- Closes a servo motor's rear bearing housing and carries the encoder and its cover; sealed, up to 90 °C.
- Datum: motor axis, bracket face z = 0; angles anticlockwise from the right, seen from the encoder.
- Bracket: pilot 56 mm, 5.2 high; M4 threads at radius 37.5, 90/210/330°; 4 mm dowel, 4 high, 35 below the axis; M6 heads, 10 wide and 5.5 high, 30 to each side, 56 above and below; 8 mm lead hole at radius 36, 120°.
- Wave washer 39.5 x 46.4 presses at z = 5.5 with 150 N.
- A 20 mm shaft turns through.
- Encoder: seat z = 11; M3 at radius 33, 15/195°; board pillars at 60/180/300°. Its coupling moves up to 1.2 below the seat, within radius 28.5.
- Cover: face z = 8.4, on a 0.5 mm gasket squeezed to 0.4, bore 85; 108 round with a tower 52 wide, 76.5 high; M4 at radius 50, 45/135/240/300°.
- 3,000 a year.

The outline is a disc with a tower, and only the round faces need accuracy. So I gravity cast it in A356 and turn both sides, then drill.

The front recess is 56 mm across and 5.5 mm deep. The pilot is 5.2 mm high, so it never bottoms, and the base seats on a flat land 89.6 mm across. Outside that land the face steps back 0.4 mm, which sets the squeeze of a 0.5 mm gasket. The recess floor takes the washer.

On the other side an 84.7 mm boss centres the cover and carries the encoder. A recess 58 mm wide and 1.5 mm deep lets the coupling flex, and leaves 4 mm of web under the washer. The bore is 24 mm, 2 mm clear of the shaft.

The upper two M6 heads reach under the tower's edges, so I cast notches 6.3 mm deep over them. That leaves 1.7 mm of wall, and those screws must go in first. The lower two clear the round rim.

The model, in FreeCAD:

```python
"""Encoder base."""

import FreeCAD as App
import Part
from FreeCAD import Vector
import math

CLEARANCE = {3: 3.4, 4: 4.5, 5: 5.5, 6: 6.6}
STOCK = 1.0  # on the machined faces of gravity castings
DRAFT = 2
LEAD = 0.6  # lead-in chamfers
BODY_W = 126
DOWEL_D = 4
DOWEL_L = 10
DOWEL_IN = 6
DOWEL_FREE = DOWEL_D + 0.2
BOSS_D = 56
BOSS_OUT = 5.5
BASE_D, BASE_T, TOWER_BLEND = 108, 8, 6
BASE_SEAT, BASE_PILOT_D = 11, 84.7  # the encoder's seat, which also pilots the cover
BASE_SCREW_R, BASE_SCREW_ANGLES = 37.5, (90, 210, 330)
BASE_DOWEL_AT = (0, -35)
COUPLING_ROOM = (58, 1.5)  # the recess over which the encoder's coupling flexes
BASE_LAND_D = 89.6
NOTCH_X, NOTCH_TOP, NOTCH_DEPTH = 23, 61.6, 6.3  # room for the heads of the bracket screws
TOWER_W = 52
TOWER_TOP = 76.5
COVER_SCREW_R, COVER_SCREW_ANGLES = 50, (45, 135, 240, 300)
THIN_GASKET = 0.5
SQUEEZE = 0.8
THIN_GAP = THIN_GASKET * SQUEEZE
COIL_R = (30.5, 41.5)
COIL_LEAD_ANGLE = 120
PLUG_WAY_D = 8
ENCODER_FIX_R = 33
ENCODER_ANGLES = (15, 195)
PILLAR_ANGLES = (60, 180, 300)


def polar(radius, angle):
    return radius * math.cos(math.radians(angle)), radius * math.sin(math.radians(angle))


def pattern(radius, angles):
    return [polar(radius, angle) for angle in angles]


def half_section(corners):
    points = [Vector(r, 0, z) for r, z in corners]
    return Part.Face(Part.makePolygon(points + points[:1]))


COIL_LEAD_AT = polar(sum(COIL_R) / 2, COIL_LEAD_ANGLE)


def keyhole(radius, width, top, corner, z, blend=TOWER_BLEND):
    """The outline of the encoder housing: a circle with the tower on it."""
    side = width / 2
    # centre of the blend between circle and tower, and where it touches the circle
    cx = side + blend
    cy = math.sqrt((radius + blend) ** 2 - cx ** 2)
    tx, ty = cx * radius / (radius + blend), cy * radius / (radius + blend)
    middle = math.pi + math.atan2(cy, cx) / 2
    mx, my = cx + blend * math.cos(middle), cy + blend * math.sin(middle)
    bulge = corner * (1 - math.sqrt(0.5))
    curves = [
        Part.Arc(Vector(tx, ty, z), Vector(mx, my, z), Vector(side, cy, z)),
        Part.LineSegment(Vector(side, cy, z), Vector(side, top - corner, z)),
        Part.Arc(Vector(side, top - corner, z), Vector(side - bulge, top - bulge, z), Vector(side - corner, top, z)),
        Part.LineSegment(Vector(side - corner, top, z), Vector(corner - side, top, z)),
        Part.Arc(Vector(corner - side, top, z), Vector(bulge - side, top - bulge, z), Vector(-side, top - corner, z)),
        Part.LineSegment(Vector(-side, top - corner, z), Vector(-side, cy, z)),
        Part.Arc(Vector(-side, cy, z), Vector(-mx, my, z), Vector(-tx, ty, z)),
        Part.Arc(Vector(-tx, ty, z), Vector(0, -radius, z), Vector(tx, ty, z)),
    ]
    return Part.Wire([curve.toShape() for curve in curves])


def rounded_rectangle(x, y, length, width, radius, z):
    """A rectangle centred on (x, y), with round corners."""
    x0, x1, y0, y1 = x - length / 2, x + length / 2, y - width / 2, y + width / 2
    bulge = radius * (1 - math.sqrt(0.5))
    curves = [
        Part.LineSegment(Vector(x0 + radius, y0, z), Vector(x1 - radius, y0, z)),
        Part.Arc(Vector(x1 - radius, y0, z), Vector(x1 - bulge, y0 + bulge, z), Vector(x1, y0 + radius, z)),
        Part.LineSegment(Vector(x1, y0 + radius, z), Vector(x1, y1 - radius, z)),
        Part.Arc(Vector(x1, y1 - radius, z), Vector(x1 - bulge, y1 - bulge, z), Vector(x1 - radius, y1, z)),
        Part.LineSegment(Vector(x1 - radius, y1, z), Vector(x0 + radius, y1, z)),
        Part.Arc(Vector(x0 + radius, y1, z), Vector(x0 + bulge, y1 - bulge, z), Vector(x0, y1 - radius, z)),
        Part.LineSegment(Vector(x0, y1 - radius, z), Vector(x0, y0 + radius, z)),
        Part.Arc(Vector(x0, y0 + radius, z), Vector(x0 + bulge, y0 + bulge, z), Vector(x0 + radius, y0, z)),
    ]
    return Part.Wire([curve.toShape() for curve in curves])


BASE_BORE = 24
BASE_RECESS = [(BOSS_D / 2 + 0.5, 0), (BOSS_D / 2, 0.5), (BOSS_D / 2, BOSS_OUT), (18, BOSS_OUT), (18, BOSS_OUT + 0.5), (BASE_BORE / 2, BOSS_OUT + 0.5)]
BASE_FACE = [(BASE_LAND_D / 2, 0), (BASE_LAND_D / 2 + THIN_GAP, THIN_GAP)]
COVER_PILOT = [(BASE_PILOT_D / 2 - LEAD, BASE_SEAT), (BASE_PILOT_D / 2, BASE_SEAT - LEAD), (BASE_PILOT_D / 2, BASE_T)]
COUPLING_RECESS = [(COUPLING_ROOM[0] / 2, BASE_SEAT), (COUPLING_ROOM[0] / 2, BASE_SEAT - COUPLING_ROOM[1]), (BASE_BORE / 2, BASE_SEAT - COUPLING_ROOM[1])]
ENCODER_HOLES = pattern(ENCODER_FIX_R, ENCODER_ANGLES + PILLAR_ANGLES)


def encoder_base_casting():
    back, seat, pilot = BASE_T + STOCK, BASE_SEAT + STOCK, BASE_PILOT_D / 2 + STOCK
    inset = (back + STOCK) * math.tan(math.radians(DRAFT))
    housing = Part.makeLoft([
        keyhole(BASE_D / 2, TOWER_W, TOWER_TOP, 1.5, back),
        keyhole(BASE_D / 2 - inset, TOWER_W - 2 * inset, TOWER_TOP - inset, 1.5 - inset, -STOCK, TOWER_BLEND + inset),
    ], True, True)
    casting = housing.fuse(Part.makeCylinder(pilot, seat))
    # notches for the heads of the upper bracket screws
    inset = (NOTCH_DEPTH + STOCK) * math.tan(math.radians(3))
    notches = []
    for x in (NOTCH_X + 6, -NOTCH_X - 6):
        notches.append(Part.makeLoft([
            rounded_rectangle(x, NOTCH_TOP - 6.5, 12, 14, 1.5, -STOCK),
            rounded_rectangle(x, NOTCH_TOP - 6.5, 12 - 2 * inset, 14 - 2 * inset, 1.5 - inset, NOTCH_DEPTH),
        ], True, True))
    return casting.cut(notches)


turned = [*BASE_RECESS, *COUPLING_RECESS[::-1], *COVER_PILOT, (BODY_W, BASE_T), (BODY_W, THIN_GAP), *BASE_FACE[::-1]]
base = encoder_base_casting().common(half_section(turned).revolve(Vector(0, 0, 0), Vector(0, 0, 1), 360))

holes = []
for diameter, places in ((3, ENCODER_HOLES), (4, pattern(COVER_SCREW_R, COVER_SCREW_ANGLES)), (CLEARANCE[4], pattern(BASE_SCREW_R, BASE_SCREW_ANGLES)),
                         (PLUG_WAY_D, [COIL_LEAD_AT])):
    for x, y in places:
        holes.append(Part.makeCylinder(diameter / 2, BASE_SEAT + 2, Vector(x, y, -1)))
holes.append(Part.makeCylinder(DOWEL_FREE / 2, DOWEL_L - DOWEL_IN + 1.5 + 1, Vector(*BASE_DOWEL_AT, -1)))

result = base.cut(holes).removeSplitter()
Part.show(result)
```
